A 50 g camera has to hang under the main deck of a small robot car and look out through the nose. Take the deck's underside as z = 0, the front of the camera's case as y = 0 (nose towards -y) and the centre line as x = 0.

The case is 47 wide and 38 high, with its lens axis at z = -20. The lens barrel is 14 across and stands 16 forward. Four M2.5 threads in the case's front lie at 34 x 26 round the lens. M3 screws come down through the deck at x = ±32, y = 8. Two other screw heads, 4.7 across and 1.4 deep, stick out under the deck at x = ±17, y = 15. Posts 8 across flats stand at x = ±46, y = 2, and the nose wall's inner face is at y = -14.5. The barrel's tip stands in a 15.5 hole in that wall, on the lens axis. The camera goes in from below and must not shake as the car drives. We build 1,500 a year.

With 50 g to carry, stiffness and fit decide, not strength. One bend in 1.5 mm DC01 does it: a front plate that lies against the camera's face, and two ears under the deck. It is laser-cut, folded and powder-coated.

The plate has a 14.3 mm hole that centres the lens barrel, and four 2.9 mm holes for the camera's screws, which go in from the front. Each ear is 14 mm wide, with a 4.2 mm hole for an M3 clinch nut, because the deck screws come from above and nobody can hold a loose nut there. Between the ears the flange is cut away, since the camera's case comes within 1 mm of the deck, which leaves no room for a 1.5 mm sheet, and since it would meet the two screw heads under the deck. The plate is 78 mm wide at the ears, which leaves 2.4 mm to the corners of the posts, and tapers to 50 at the foot, just wider than the camera.

The model, in CadQuery:

```python
"""Camera bracket. Origin under the main deck, in the plane of the camera's front."""

import cadquery as cq

SHEET, PLATE = 1.5, 2.0  # this bracket; the main deck. Inside bend radii equal the thickness
M25_CLEAR = 2.9
CLINCH_HOLE = 4.2
LENGTH = 260
END = LENGTH / 2
DECK_Z = 86.5
UNDER_DECK = DECK_Z - PLATE
LENS_Z = 64.5
LENS_D = 14
CAMERA, CAMERA_LENS_L, CAMERA_SCREWS = (47, 12.5, 38), 16, (34, 26)
CAMERA_Y = -END + CAMERA_LENS_L
CAMERA_EARS, CAMERA_EAR_W = [(32, -106), (-32, -106)], 14


def both_sides(corners):
    """The corners of a right half, followed by their mirror images."""
    return [*corners, *[(-u, v) for u, v in reversed(corners)]]


lens_z, ear_x = LENS_Z - UNDER_DECK, CAMERA_EARS[0][0]
outer, inner, low = ear_x + CAMERA_EAR_W / 2, ear_x - CAMERA_EAR_W / 2, lens_z - CAMERA[2] / 2

outline = (
    cq.Workplane("XZ")
    .polyline(both_sides([(inner, low), (outer, -14), (outer, 0), (inner, 0), (inner, -2 * SHEET - 0.5)]))
    .close()
    .extrude(20, both=True)
    .edges("|Y")
    .filter(lambda e: e.Center().z < -10)
    .fillet(3)
)

bracket = (
    cq.Workplane("YZ")
    .moveTo(14.5, 0)
    .lineTo(SHEET, 0)
    .tangentArcPoint((-SHEET, -2 * SHEET), relative=False)
    .lineTo(-SHEET, low)
    .lineTo(0, low)
    .lineTo(0, -2 * SHEET)
    .tangentArcPoint((SHEET, -SHEET), relative=False)
    .lineTo(14.5, -SHEET)
    .close()
    .extrude(outer, both=True)
    .intersect(outline)
)
bracket = (
    bracket.copyWorkplane(cq.Workplane("XZ", origin=(0, 0, lens_z)))
    .circle(LENS_D / 2 + 0.15)
    .rarray(*CAMERA_SCREWS, 2, 2)
    .circle(M25_CLEAR / 2)
    .cutBlind(SHEET)
)
bracket = (
    bracket.copyWorkplane(cq.Workplane("XY"))
    .pushPoints([(x, y - CAMERA_Y) for x, y in CAMERA_EARS])
    .hole(CLINCH_HOLE)
)

result = bracket
```
